At the inboard end of a drone's detachable wing panel, one rib ties the skins to the spars. The skins' other ribs slide on them. Places are (y aft, z up) from the wing's chord plane.

- The 1 mm ASA skins enclose a NACA 4412 section, outside from y = -99 to 183. They are bonded to the rib's edge.
- Carbon spars: 22 mm at (-10, 8) and 12 mm at (96, 7), bonded.
- A 6 mm lock pin at (62, 7), bonded in, pulls with 60 N along the span.
- An electrical plug, 33 x 12 mm, is bonded in at (28, 8).
- The skins twist the rib with 3 N m.
- Skin temperature ranges from -20 to 80 °C, and the edge bond must survive it.
- The same piece must serve left and right wings: 240 a year.

The edge bond decides the material. A rib of plywood or aluminium would grow less than the skins and strain the glue at every change of temperature. ASA sheet grows as they do.

All the features are flat outlines, so the rib is laser-cut, and turned over it serves the other wing. Burnt ASA gives off styrene and hydrogen cyanide, so it is cut only in an enclosed laser with fume extraction.

It is 6 mm thick to give the pin and the spars enough bond. The pin has 3.14 x 6 x 6 = 113 mm² of glue, so 60 N is 0.5 MPa. The twist becomes a pair of 28 N forces on the spars, which stand 106 mm apart.

The bonded holes are cut 0.15 mm over size. The outline is taken at the rib's thinner, outboard face, so that it slips between the skins. It ends square at 93% of the chord, before the section becomes a sliver. A slot 46 mm long in the nose saves weight.

The part in build123d (millimetres):

```python
"""Root rib, drawn flat: the solid's x is the brief's y (aft), and its y the brief's z (up). Its z runs along the span, from the middle of the thickness."""

import math
from build123d import *

SLIP = 0.15  # a bonded hole over what goes in it
THIN_RIB, SPAR_RIB, THICK_RIB = 2, 3, 6  # ASA like the skins, so that both grow alike
ROOT, TIP = (120, -100, 184), (1140, -62, 126)  # x, leading edge, trailing edge
WING_FOIL = (0.04, 0.12)
SKIN = 1
ROOT_X, JOINT_X = 132, 660  # the panels part here to go in their case
MAIN_SPAR = (-10, 8)
REAR_SPAR = (96, 7)
MAIN_D = 20
REAR_D = 10
SLEEVE_WALL = 1
STUB_END_X = 800
WING_PLUG_AT = (28, 8)
WING_PLUG = (33, 12)
LOCK_AT = (62, 7)
LOCK_D = 6
AILERON_X = (716, 1046)
HINGE_Y = 86
HINGE_NOSE = 6
WEB_Y = HINGE_Y - HINGE_NOSE - 3 - THIN_RIB
RIBS = {  # inboard face, thickness
    "root": (ROOT_X + 1, THICK_RIB), "inner": (250, THIN_RIB), "pylon": (436, THIN_RIB), "middle": (545, THIN_RIB), "end": (JOINT_X - 1 - THICK_RIB, THICK_RIB),
    "joint": (JOINT_X + 1, THICK_RIB), "inner hinge": (AILERON_X[0] - 2 - THIN_RIB, THIN_RIB), "spar": (STUB_END_X - 2 * SPAR_RIB, SPAR_RIB),
    "outer": (922, THIN_RIB), "outer hinge": (AILERON_X[1] + 2, THIN_RIB)}


def fair(points):
    return Edge.make_spline([Vector(p) for p in points], parameters=list(range(len(points))))


def naca(u, foil):
    """Camber and half thickness of a four-digit section, at the fraction u of its chord."""
    camber, thickness = foil
    mean = camber / 0.16 * (0.8 * u - u * u) if u < 0.4 else camber / 0.36 * (0.2 + 0.8 * u - u * u)
    return mean, 5 * thickness * (0.2969 * math.sqrt(u) - 0.126 * u - 0.3516 * u**2 + 0.2843 * u**3 - 0.1036 * u**4)


def foil_points(front, rear, side, off, foil=WING_FOIL, upto=1):
    """(y, z) along the upper (1) or lower (-1) face, off from the inside of the skin."""
    chord = rear - front - 2 * SKIN

    def at(k):
        mean, half = naca(k * k, foil)
        return Vector(front + SKIN + chord * k * k, chord * (mean + side * math.copysign(half, k)))

    points = []
    for k in (math.sqrt(upto) * i / 16 for i in range(17)):
        way = (at(k + 1e-4) - at(k - 1e-4)).normalized()
        points.append(tuple(at(k) + Vector(-way.Y, way.X) * (side * off))[:2])
    return points


def foil_height(front, rear, y, side, off, foil=WING_FOIL):
    chord = rear - front - 2 * SKIN
    mean, half = naca((y - front - SKIN) / chord, foil)
    return chord * (mean + side * half) + side * off


def foil_wire(x, front, rear, off, foil=WING_FOIL, upto=1):
    """A whole section at x: round at the trailing edge, or cut square at upto."""
    upper, lower = (foil_points(front, rear, side, off, foil, upto) for side in (1, -1))
    nose = fair([(x, y, z) for y, z in upper[::-1] + lower[1:]])
    tail = Edge.make_three_point_arc(nose @ 1, (x, rear - SKIN + off, 0), nose @ 0) if upto == 1 else Edge.make_line(nose @ 1, nose @ 0)
    return Wire([nose, tail])


def wing_row(x):
    share = (x - ROOT[0]) / (TIP[0] - ROOT[0])
    return tuple(a + (b - a) * share for a, b in zip(ROOT, TIP))


def wing_height(x, y, side, off=0):
    return foil_height(*wing_row(x)[1:], y, side, off)


SLEEVES = [(MAIN_SPAR, MAIN_D + 2 * SLEEVE_WALL), (REAR_SPAR, REAR_D + 2 * SLEEVE_WALL)]
TAPE_REACH = 6.5  # behind the leading edge


def rib_outline(x, thickness, upto):
    """Inside the skins at its outboard face, where the wing is thinner."""
    wire = foil_wire(*wing_row(x + thickness), -0.03, upto=upto)
    return Face(Plane.YZ.offset(x + thickness).to_local_coords(wire))


name = "root"
upto = 0.93
holes = [*SLEEVES, (LOCK_AT, LOCK_D)]
windows = [(-76, -30)]
plug = (WING_PLUG_AT, WING_PLUG)

x, thickness = RIBS[name]
_, front, rear = wing_row(x + thickness)
with BuildPart() as p:
    with BuildSketch():
        add(rib_outline(x, thickness, upto or (WEB_Y - front - SKIN) / (rear - front - 2 * SKIN)))
        if thickness < THICK_RIB:  # the seam's tape runs on past its nose
            with Locations((front + SKIN + TAPE_REACH + 1, 0)):
                Rectangle(20, 40, align=(Align.MAX, Align.CENTER), mode=Mode.SUBTRACT)
        for at, d in holes:
            with Locations(at):
                Circle((d + SLIP) / 2, mode=Mode.SUBTRACT)
        for ys in windows:
            top, bottom = min(wing_height(x, y, 1) for y in ys), max(wing_height(x, y, -1) for y in ys)
            with Locations((sum(ys) / 2, (top + bottom) / 2)):
                SlotOverall(ys[1] - ys[0], top - bottom - 7, mode=Mode.SUBTRACT)
        if plug:
            with Locations(plug[0]):
                Rectangle(plug[1][0] + SLIP, plug[1][1] + SLIP, mode=Mode.SUBTRACT)
    extrude(amount=thickness / 2, both=True)

result = p.part
```
